Skin for the underside of a flooded bow, 2 a year. Stations run aft from the nose tip; the outside radius is 177.8 mm.

- Supports, 173.5 mm in radius: frames at 127–157 and 352–367, a ledge at 497–509. A weld bead starts at 505.
- Frame threads: M4 at 149.5 and 359.5, at 12°, 60°, 120° and 168° round from the side seam.
- Neighbours: nose cap to 141.5, upper shell at axis height, and a loose panel ahead of 258 that starts 16° under the seam. Two strips, 30 mm wide and 8 mm thick, are bonded inside the shell across 258, from 25° to 65° under each seam; they take the panel's aft screws, so the panel comes off first.
- Upright tunnel, 114.3 mm, at 228. Side tunnel, 114.3 mm, at 438, 22 mm below the axis.
- A 55 mm weight falls out at 318 through a 58 mm guide; a 46 mm echo sounder looks down at 401.
- A finger must reach a pull ring at 294, 47 to 72 mm to starboard, and draw its 8 mm pin with a 12 mm head right out to that side, 152 mm below the axis.

It comes off downwards with the tunnels in place. Water stands on both sides, so it only takes handling.

No pressure acts on the shell, so 4 mm ASA sheet is enough; it also fills the step between supports and outside radius. The bow is straight here, so the sheet is cut flat, rolled hot over a form, then routed and drilled.

It runs from 142.5 to 503, lapping the ledge by 6 mm and stopping 2 mm short of the weld. Ahead of 258 only two side strips remain, each held by one countersunk screw; 20 mm corners ease the recess for the loose panel. Four more screws sit at 359.5.

The side tunnel's openings run up to the seam as U-shaped notches, so the shell drops past the tunnel. Tunnels have 0.8 mm of clearance all round. The weight's hole is 60 mm and the sounder's 50 mm, and a 40 × 55 mm slot admits a finger and lets the pin out.

Round openings alone leave a bridge of only 2 mm between the upright tunnel's mouth and the weight's hole. It carries nothing, but may crack in handling, and a broken end bent aft could catch the weight, which has only 2.5 mm of room round it. So the bridge is cut out over a width of 40 mm: mouth and hole run together, and the sheet ends 13 mm wide on each side.

CAD program (build123d, mm):

```python
"""Lower bow shell."""

import math
from build123d import *

HULL_R = 177.8
SKIN, SEAM = 4, 1
NOSE_LEN, NOSE_SEAM = 152, 142
TUBE_X = 509
WELD_GAP = 6
BOW_END = TUBE_X - WELD_GAP
TAIL_X = 1440
TAIL_RADIUS = 505
SHELL_ANGLES = (12, 60, 120, 168)  # screws round each half shell, from the seam
NOSE_ROW = 7.5
CHIN_X, CHIN_ANGLE, CHIN_CORNER = 258, 16, 20  # the chin panel's seam: its aft end, and how far under the horizontal seam it runs
VENT_D = 8
BOW_VENT_XS = (335, 385, 480)
TUNNEL_D = 114.3
TUNNEL_GAP = 0.8
SIDE_Z = -22
BOW_LIFT_X = 228
BOW_SIDE_X = 438
LUG_REACH = 71
FRAME_T = 15
BOW_FRAME_X = BOW_SIDE_X - LUG_REACH - FRAME_T
BRACKET_OUT = 34
GUIDE_BORE = 58
KEEPER_OUT = 24.5
KEEPER_SLOT, KEEPER_SLOT_Y = (40, 55, 10), 78  # in the skin to starboard, for a finger in the pin's ring
BRIDGE_W = 40  # cut out between the tunnel's mouth and the weight's hole, where a 2 mm bridge could crack and catch the weight
ALTIMETER_D = 46
CLEAR = {3: 3.4, 4: 4.5, 5: 5.5, 6: 6.6, 8: 9, 10: 11}
SUNK_D = 9.2


def toward(point, way):
    return Location(Plane(origin=point, z_dir=way))


def skin_radius(x, inset=0):
    if x < NOSE_LEN:
        return (HULL_R - inset) * math.sqrt(1 - ((NOSE_LEN - x) / (NOSE_LEN - inset)) ** 2)
    return HULL_R - TAIL_RADIUS + math.sqrt((TAIL_RADIUS - inset) ** 2 - max(x - TAIL_X, 0) ** 2)


def skin_row(x, inset, angles):
    """Places square to the skin, on the lines through its inner face at x."""
    r, slope = skin_radius(x, SKIN), (skin_radius(x + 0.01, SKIN) - skin_radius(x - 0.01, SKIN)) / 0.02
    return [Rot(a, 0, 0) * toward((x, r, 0), (-slope, 1, 0)) * Pos(0, 0, SKIN - inset) for a in angles]


BOW_ROWS = (NOSE_SEAM + NOSE_ROW, BOW_FRAME_X + FRAME_T / 2)


def shell_holes(rows, angles=SHELL_ANGLES):
    return [place for x in rows for place in skin_row(x, 0, angles)]


def half(*points):
    """Half the section of a round piece, as radius and z."""
    with BuildSketch(Plane.XZ) as section:
        Polygon(*points, align=None)
    return section.sketch


def plain(d, depth):
    with BuildPart() as hole:
        revolve(half((0, 1), (d / 2, 1), (d / 2, -depth), (0, -depth)), Axis.Z)
    return hole.part


def sunk(depth, d=CLEAR[4], mouth=SUNK_D):
    with BuildPart() as hole:
        revolve(half((0, 3), (mouth / 2, 3), (mouth / 2, 0), (d / 2, (d - mouth) / 2), (d / 2, -depth), (0, -depth)), Axis.Z)
    return hole.part


def drill(hole, places):
    with Locations(*places):
        add(hole, mode=Mode.SUBTRACT)


MOUTH_D = TUNNEL_D + 2 * TUNNEL_GAP
DROP_X, ALTIMETER_X = BOW_FRAME_X - BRACKET_OUT, BOW_FRAME_X + FRAME_T + BRACKET_OUT
BOW_OPENINGS = {1: [(BOW_LIFT_X, MOUTH_D), *[(x, VENT_D) for x in BOW_VENT_XS]],
                -1: [(BOW_LIFT_X, MOUTH_D), (DROP_X, GUIDE_BORE + 2), (ALTIMETER_X, ALTIMETER_D + 4)]}  # underside


def side_notch(x, side):
    """The mouth of a side tunnel. In a lower shell it runs straight to the seam, so that the shell passes the tunnel."""
    with BuildSketch(Plane.XZ) as notch:
        with Locations((x, side * SIDE_Z)):
            Circle(MOUTH_D / 2)
            Rectangle(MOUTH_D, MOUTH_D, align=(Align.CENTER, Align.MAX))
    return notch.sketch


def bow_shell(side):
    """The upper (1) or lower (-1) half, each lying on its seam."""
    with BuildPart() as shell:
        with BuildSketch(Plane.YZ.offset(NOSE_SEAM + SEAM / 2)):
            Circle(HULL_R)
            Circle(HULL_R - SKIN, mode=Mode.SUBTRACT)
        extrude(amount=BOW_END - NOSE_SEAM - SEAM / 2)
        split(bisect_by=Plane.XY.offset(SEAM / 2))
        extrude(side_notch(BOW_SIDE_X, side), 2 * HULL_R, both=True, mode=Mode.SUBTRACT)
        for x, d in BOW_OPENINGS[side]:
            drill(plain(d, 100), [Pos(x, 0, HULL_R)])
        drill(sunk(SKIN + 1), shell_holes(BOW_ROWS))
    return shell.part


def chin_sector(grow):
    """What the chin panel's seam runs round, in the lower bow shell as that lies on its seam."""
    angle = math.radians(CHIN_ANGLE) - grow / (HULL_R - SKIN / 2)
    edges = [(side * r * math.cos(angle), r * math.sin(angle)) for side, r in ((-1, 2 * HULL_R), (-1, HULL_R / 2), (1, HULL_R / 2), (1, 2 * HULL_R))]
    with BuildPart() as sector:
        with BuildSketch(Plane.YZ.offset(CHIN_X + grow)):
            Polygon(*edges, (0, 2 * HULL_R), align=None)
        extrude(amount=-CHIN_X)
        fillet(sector.edges().filter_by(Plane.YZ).group_by(Axis.X)[-1].group_by(Axis.Z)[1], CHIN_CORNER + grow)
    return sector.part


def keeper_slot():
    with BuildSketch(Plane.XY.offset(HULL_R / 2)) as slot:
        with Locations((DROP_X - KEEPER_OUT, -KEEPER_SLOT_Y)):
            RectangleRounded(*KEEPER_SLOT)
    return slot.sketch


with BuildPart() as shell:
    add(bow_shell(-1))
    add(chin_sector(SEAM / 2), mode=Mode.SUBTRACT)
    extrude(keeper_slot(), HULL_R, mode=Mode.SUBTRACT)
    with Locations((BOW_LIFT_X, 0, HULL_R)):
        Box(DROP_X - BOW_LIFT_X, BRIDGE_W, 4 * SKIN, align=(Align.MIN, Align.CENTER, Align.CENTER), mode=Mode.SUBTRACT)  # mouth and hole run together

result = shell.part
```
